A servo motor rolls a robot's forearm through a spur pair, and this part is the motor's half of it. Distances run forward from the motor's flange face.

- Motor shaft: 19 mm from a 25 mm shoulder at 6 to its end at 35, with a 6 mm key. Peak torque 7.2 N m, up to 6,000 rpm, both ways.
- Mating gear: module 1.5, 70 teeth, 20 degrees, between 58 and 72. Centre distance 73.5 mm.
- Ball bearing 30 x 47 x 9, between 42 and 51. Its 47 mm housing bore runs on to 75, and this part goes in through it together with motor and bearing.
- Semi-fluid grease.
- Backlash may be small but must never close up.
- 400 a year.

The gear lies more than 20 mm beyond the end of the motor's shaft, so the teeth need support of their own. The part is a long sleeve. It is keyed to the shaft at the rear, carried by the bearing in front, and has its teeth 4 mm past the bearing.

The centre distance fixes 28 teeth. Their tips measure 45 mm and so pass the 47 mm bore. The teeth are 18 mm wide and overlap the gear at both ends. Each is 0.1 mm thin for backlash.

Peak torque puts 7.2 / 0.021 = 343 N on a tooth, or 343 / (14 × 1.5 × 0.35) = 47 MPa in bending. Tempered 42CrMo4 carries that without hardening, so the teeth are finish-hobbed and no quench warps them.

The blank is turned, with a ground bore and a broached keyway. The bearing seat is 30.015 mm for a light press against a 34 mm collar. An M5 set screw opposite the key stops the sleeve from creeping.

The part in CadQuery (millimetres):

```python
"""Pinion. z runs forward along its axis, and the motor's flange face lies at z = 76."""

import math
import cadquery as cq

LEAD = 0.5


def polar(r, angle):
    return r * math.cos(math.radians(angle)), r * math.sin(math.radians(angle))


SHAFT, KEY = 19, 6  # the motor's shaft and the width of its key
MODULE = 1.5
PINION_TEETH = 28
PINION_BEARING = (30, 47, 9)
MOTOR4_Z = 76
BACKLASH = 0.1


def tooth_flank(module, teeth, steps=4):
    """(radius, half angle in degrees) from root to tip of a 20 degree involute tooth."""
    pitch = module * teeth / 2
    base, root = pitch * math.cos(math.radians(20)), pitch - 1.25 * module
    involute = lambda r: math.tan(math.acos(base / r)) - math.acos(base / r)
    start = max(base, pitch - 0.9 * module)
    radii = [start + (pitch + module - start) * k / (steps - 1) for k in range(steps)]
    flank = [(r, math.degrees((math.pi * module / 2 - BACKLASH) / 2 / pitch + involute(pitch) - involute(r))) for r in radii]
    return [(root, flank[0][1] + math.degrees(0.22 * module / root)), *flank]


def spur_gear(teeth, z0, z1):
    flank, pitch = tooth_flank(MODULE, teeth), 360 / teeth
    (root, root_half), tip = flank[0], flank[-1][0]
    outline = cq.Workplane("XY", origin=(0, 0, z0)).moveTo(*polar(root, -root_half))
    for k in range(teeth):
        a = k * pitch
        rise, fall = [polar(r, a - h) for r, h in flank], [polar(r, a + h) for r, h in flank[::-1]]
        outline = (
            outline.spline(rise[1:], includeCurrent=True)
            .threePointArc(polar(tip, a), fall[0])
            .spline(fall[1:], includeCurrent=True)
            .threePointArc(polar(root, a + pitch / 2), polar(root, a + pitch - root_half))
        )
    return outline.close().extrude(z1 - z0)


PINION_HUB, PINION_COLLAR, PINION_Z = (PINION_BEARING[0] + 0.015, MOTOR4_Z + 6), (34, 127), (131, 149)  # the hub is m5
PINION_TAP, PINION_TAP_DEPTH, PINION_TAP_Z = 5, 7, 97

(hub, rear), (collar, start) = PINION_HUB, PINION_COLLAR
length = PINION_Z[1] - rear
key_top = SHAFT / 2 + 0.4 * KEY + 0.3

body = (
    cq.Workplane("XY", origin=(0, 0, rear))
    .circle(hub / 2)
    .extrude(start - rear)
    .faces("<Z")
    .edges()
    .chamfer(LEAD)
)
body = body.union(cq.Workplane("XY", origin=(0, 0, start)).circle(collar / 2).extrude(PINION_Z[0] - start))
body = body.union(spur_gear(PINION_TEETH, *PINION_Z))

# a bore with a parallel key toward +x
bore = cq.Workplane("XY", origin=(0, 0, rear)).circle(SHAFT / 2).extrude(length)
keyway = cq.Workplane("XY", origin=(0, 0, rear)).center(key_top / 2, 0).rect(key_top, KEY).extrude(length)
body = body.cut(bore.union(keyway))

tap = cq.Workplane("YZ", origin=(-hub / 2, 0, PINION_TAP_Z)).circle(PINION_TAP / 2).extrude(PINION_TAP_DEPTH)
result = body.cut(tap)
```
